Last gear of a wheel drive, turning with the wheel's axle at up to 133 rpm. It must give a 4:1 reduction from a brass pinion of 12 teeth, module 0.7, 20°, profile shift +0.4, with teeth 9.4 mm long. The shafts are 21 mm apart.

The axle offers a knurled seat, 6.48 mm over the knurl, that ends at a 7.2 mm shoulder. Along the axle, 9.3 mm are free between a bush's flange and the next gear in the train.

Torque is 0.42 N·m in steady driving and 1.2 N·m at peak, in both directions. The gearbox is closed and greased, and people work beside the base, so noise matters. Sixteen a year.

The ratio asks for 48 teeth of module 0.7. With the pinion shifted by +0.4, this gear takes −0.4, which keeps the 21 mm between the shafts.

Peak torque puts 1.2 / 0.0168 = 71 N on the teeth. I make them of acetal, which runs quietly on brass, and so width has to bring the stress down. At 8.5 mm and a form factor of 0.33, the tooth root sees 36 MPa; at 5 mm it would be 62, close to yield. The 8.5 mm also leaves clearance in the 9.3 mm available, and the pinion covers the full width.

The bore is 6.4 mm, 0.08 under the seat, so the knurl bites in and carries the torque without a key. Blank and bore are turned and reamed in one chucking, then the teeth are hobbed true to the bore. At sixteen a year there is no case for a mould.

CAD program (build123d, mm):

```python
"""Axle gear."""

import math
from build123d import *

CUT = Mode.SUBTRACT
GEAR_TEETH = 48
SHIFT = 0.4
BACKLASH = 0.05
MODULE = 0.7
SEAT_D = 6.4
AXLE_GEAR_W = 8.5


def polar(r, degrees):
    return r * math.cos(math.radians(degrees)), r * math.sin(math.radians(degrees))


def posts(points, d, z, mode=Mode.ADD):
    """Upright bosses, or holes, over the span z."""
    with Locations(*[(x, y, sum(z) / 2) for x, y in points]):
        Cylinder(d / 2, abs(z[1] - z[0]), mode=mode)


def tip_radius(module, teeth, shift):
    return module * (teeth / 2 + 1 + shift)


def teeth_outline(module, teeth, shift):
    """Involute teeth of 20 degrees, one of them on +x."""
    angle = math.radians(20)
    base, root, tip = module * teeth / 2 * math.cos(angle), module * (teeth / 2 - 1.25 + shift), tip_radius(module, teeth, shift)

    def half_width(r):
        pressure = math.acos(min(base / r, 1))
        return math.degrees((math.pi / 2 + 2 * shift * math.tan(angle) - BACKLASH / module) / teeth + math.tan(angle) - angle - math.tan(pressure) + pressure)

    radii = (root, (max(root, base) + tip) / 2, tip)
    with BuildSketch() as outline:
        with BuildLine():
            for k in range(teeth):
                rising, falling = ([polar(r, 360 * k / teeth + side * half_width(r)) for r in radii] for side in (-1, 1))
                ThreePointArc(*rising)
                Line(rising[-1], falling[-1])
                ThreePointArc(*reversed(falling))
                Line(falling[0], polar(root, 360 * (k + 1) / teeth - half_width(root)))
        make_face()
    return outline.sketch


module = MODULE
wide = AXLE_GEAR_W

with BuildPart() as gear:
    extrude(teeth_outline(module, GEAR_TEETH, -SHIFT), amount=wide)
    posts([(0, 0)], SEAT_D, (0, wide), CUT)

result = gear.part
```
